Two motors turn a robot's swing reducer through this gear.

Requirements:
- Mesh with two pinions of module 4, 26 teeth, 20° and 34 mm width, which stand opposite each other 300 mm from the axis.
- Drive a hub below it. The hub has a 188 mm spigot, 13 mm long, and above that a 232 mm flange, 11 mm thick, with ten M10 threads on a 210 mm circle. The flange's top must not stand above the gear.
- Speed about 700 rpm, with frequent reversals. At the peak the hub takes 408 N·m, shared by both pinions.
- It turns in an oil-filled room of 520 mm diameter.
- Yearly need: 300.

The centre distance fixes the teeth: 2 × 300 / 4 − 26 = 124, with a tip diameter of 504 mm. That leaves 8 mm to the housing all round.

Force is modest, 408 / 2 / 0.248 = 820 N at each pinion, but the pitch line runs at 18 m/s. Tooth accuracy and wear therefore decide. I take tempered 42CrMo4 plate, cut by laser, hobbed, induction-hardened at the teeth and ground on the flanks. Hardening only the teeth leaves the body tough.

The face is 24 mm wide, so the 34 mm pinions cover it with some axial error. A recess 11 mm deep takes the hub's flange flush. The remaining 13 mm web has the 188 mm centring bore and ten 11 mm holes for screws from below.

Eight 88 mm windows take out weight that each reversal would have to accelerate. They leave a rim of 29 mm under the tooth roots.

The part in CadQuery (millimetres):

```python
"""Swing wheel. z runs up from the underside of the robot's base, so the gear lies from 382 to 406; SUN in a name means the hub."""

import math
import cadquery as cq

LEAD_IN = 1
CLEARANCE = {3: 3.4, 4: 4.5, 5: 5.5, 6: 6.6, 8: 9, 10: 11, 12: 13.5, 16: 17.5, 20: 22}


def polar(radius, angle):
    return (radius * math.cos(math.radians(angle)), radius * math.sin(math.radians(angle)))


def ring(pcd, count, start=0):
    return [polar(pcd / 2, start + 360 * k / count) for k in range(count)]


def involute(workplane, module, teeth, backlash=0.1):
    """A spur gear's outline, 20 degrees, with a tooth on +x."""
    pitch, base = module * teeth / 2, module * teeth / 2 * math.cos(math.radians(20))
    tip, root = pitch + module, pitch - 1.25 * module
    middle = (root + tip) / 2

    def roll(r):
        a = math.acos(min(base / r, 1))
        return math.tan(a) - a

    def at(r, side, k):
        half = (math.pi * module / 2 - backlash) / (2 * pitch) + roll(pitch) - roll(r)
        return polar(r, 360 * k / teeth + side * math.degrees(half))

    outline = workplane.moveTo(*at(root, -1, 0))
    for k in range(teeth):
        if k:
            outline = outline.lineTo(*at(root, -1, k))
        outline = (
            outline.threePointArc(at(middle, -1, k), at(tip, -1, k))
            .lineTo(*at(tip, 1, k))
            .threePointArc(at(middle, 1, k), at(root, 1, k))
        )
    return outline.close()


SWING_MODULE = 4
WHEEL_TEETH = 124
WHEEL_Z = (382, 406)
WHEEL_BORE = 188
WHEEL_SPOTS = ring(210, 10)
SUN_TOP = WHEEL_Z[1]
SUN_FLANGE = WHEEL_Z[1] - 11
SUN_FLANGE_D = 232
WHEEL_WINDOWS = (ring(340, 8), 88)
# Holes by which a large piece is screwed to the machine's table
WHEEL_TOOLING = (ring(400, 4, 22.5), 6.8)

wheel = (
    involute(cq.Workplane("XY", origin=(0, 0, WHEEL_Z[0])), SWING_MODULE, WHEEL_TEETH)
    .pushPoints(WHEEL_WINDOWS[0])
    .circle(WHEEL_WINDOWS[1] / 2)
    .pushPoints(WHEEL_SPOTS)
    .circle(CLEARANCE[10] / 2)
    .pushPoints(WHEEL_TOOLING[0])
    .circle(WHEEL_TOOLING[1] / 2)
    .extrude(WHEEL_Z[1] - WHEEL_Z[0])
)

# The hub's seat with its lead-in, and the recess for the hub's flange
seat_r, recess_r = WHEEL_BORE / 2, (SUN_FLANGE_D + 2) / 2
hub_room = (
    cq.Workplane("XZ")
    .polyline(
        [
            (0, WHEEL_Z[0]),
            (seat_r, WHEEL_Z[0]),
            (seat_r, SUN_FLANGE - LEAD_IN),
            (seat_r + LEAD_IN, SUN_FLANGE),
            (recess_r, SUN_FLANGE),
            (recess_r, SUN_TOP),
            (0, SUN_TOP),
        ]
    )
    .close()
    .revolve(360, (0, 0, 0), (0, 1, 0))
)

result = wheel.cut(hub_room)
```
